A servo's housing is open at the bottom, and this part closes it: the joint face is 40.8 × 20.2 mm with 2.4 mm corners, and heights count up from it into the housing. Four 2 × 18 mm screws at X ±17.9, Y ±7.6, with heads 3.4 × 0.6 mm, must reach at least 5 mm into posts that begin at 12 mm; a circuit board's underside lies at 1.1 mm, in a recess from X −15.4 to −1.2 and 18.2 mm wide, and must be kept there. A Ø15 motor at X 8.3 reaches down to −0.8 mm, a second recess runs from X 12 to 19 and is 9.6 mm wide, both recesses have 1.7 mm corners, and a rubber cable neck in a 7 mm wide notch through the 1.4 mm end wall at −X must be pressed up to 1.25 mm; the servo is low, so no more than 2.5 mm may hang below the joint.

Height is scarce, so the cover is only 2 mm deep, with a 0.9 mm floor that leaves 0.3 mm under the motor. It is moulded in PA6-GF30, stiff at that thickness, and everything draws straight out of the mould.

The corners are stepped 1.2 mm deep, which sinks the screw heads and leaves 0.8 mm of plastic under them. The screws then reach 18 − 0.8 − 12 = 5.2 mm into their posts.

Two long lips fit the board's recess with 0.05 mm a side. They locate the cover and end 0.05 mm below the board, so it cannot leave its seat. A third lip enters the far recess. A tab 6.9 mm wide and 1.25 mm high fills the notch and presses on the rubber neck.

CAD program (build123d, mm):

```python
"""Bottom cover. Z counts up from its underside, so the joint face lies at COVER_TOP, 2 mm up."""

from build123d import *

CASE_L = 40.8
CASE_W = 20.2
CASE_R = 2.4
COVER_TOP = 2.0
INSIDE_R = 0.3
FIT = 0.05  # play a side at the cover's lips
SCREW_X = 17.9
SCREW_Y = 7.6
SCREW_CLEAR = 2.2
SCREW_SPOTS = [(i * SCREW_X, j * SCREW_Y) for i in (-1, 1) for j in (-1, 1)]
STEP_EDGE_R = 0.2
ROOM_R = 0.6
BAY_X = (-19.0, 6.0)
BAY_R = 1.7
FAR_BAY_X = (12.0, 19.0)
FAR_BAY_W = 9.6
LEDGE_X, LEDGE_W = (-15.4, -1.2), 18.2
STEP_X, STEP_Y, STEP_H, STEP_R, COVER_DRAFT = 15.6, 5.3, 1.2, 1.8, 1
FLOOR_T, COVER_WALL, LIP_T, LIP_H = 0.9, 1.7, 0.85, 1.05
LEAD_Z = 4.8
NECK_W = 7.0
NOTCH_H = 3.1  # case and cover squeeze the neck to this, and so grip the lead


def level(z):
    return Plane.XY.offset(z)


def edges_at(builder, z):
    return builder.edges().filter_by(Plane.XY).filter_by_position(Axis.Z, z - 0.01, z + 0.01)


def corner_blocks(x, y, radius, ends=(-1, 1)):
    """All that lies beyond x and y toward the case's corners, rounded at the inner corner."""
    with BuildSketch(mode=Mode.PRIVATE) as blocks:
        with Locations([(i * (x + CASE_W / 4), j * (y + CASE_W / 4)) for i in ends for j in (-1, 1)]):
            RectangleRounded(CASE_W / 2, CASE_W / 2, radius)
    return blocks.sketch


def cover_skin():
    with BuildPart(mode=Mode.PRIVATE) as skin:
        with BuildSketch(level(COVER_TOP)):
            RectangleRounded(CASE_L, CASE_W, CASE_R)
        extrude(amount=-COVER_TOP, taper=COVER_DRAFT)
        # Corner steps for the screw heads
        with BuildSketch():
            add(corner_blocks(STEP_X, STEP_Y, STEP_R))
        extrude(amount=STEP_H, mode=Mode.SUBTRACT)
        fillet(skin.edges().group_by(Axis.Z)[0], STEP_EDGE_R)
    return skin.part


with BuildPart() as cover:
    add(cover_skin())
    with BuildSketch(level(FLOOR_T)):
        RectangleRounded(CASE_L - 2 * COVER_WALL, CASE_W - 2 * COVER_WALL, ROOM_R)
        add(corner_blocks(STEP_X - FLOOR_T, STEP_Y - FLOOR_T, STEP_R + FLOOR_T), mode=Mode.SUBTRACT)
    extrude(amount=COVER_TOP - FLOOR_T, mode=Mode.SUBTRACT)
    fillet(edges_at(cover, FLOOR_T), INSIDE_R)
    with Locations([(x, y, COVER_TOP) for x, y in SCREW_SPOTS]):
        Hole(SCREW_CLEAR / 2)
    # Two lips that locate the cover and hold the board on its ledges
    with BuildSketch(level(FLOOR_T)):
        with Locations([(sum(LEDGE_X) / 2, j * (LEDGE_W / 2 - FIT - LIP_T / 2)) for j in (-1, 1)]):
            Rectangle(LEDGE_X[1] - LEDGE_X[0] - 2 * BAY_R, LIP_T)
    extrude(amount=COVER_TOP + LIP_H - FLOOR_T)
    # A lip in the far bay, and the tab that closes the notch under the strain relief
    with BuildSketch(level(FLOOR_T)):
        with Locations((FAR_BAY_X[1] - FIT - LIP_T / 2, 0)):
            Rectangle(LIP_T, FAR_BAY_W - 2 * BAY_R)
    extrude(amount=COVER_TOP + LIP_H - FLOOR_T)
    with BuildSketch(level(COVER_TOP)):
        with Locations((-CASE_L / 2, 0)):
            Rectangle(CASE_L / 2 + BAY_X[0], NECK_W - 2 * FIT, align=(Align.MIN, Align.CENTER))
    extrude(amount=LEAD_Z - NOTCH_H / 2 - COVER_TOP)

result = cover.part
```
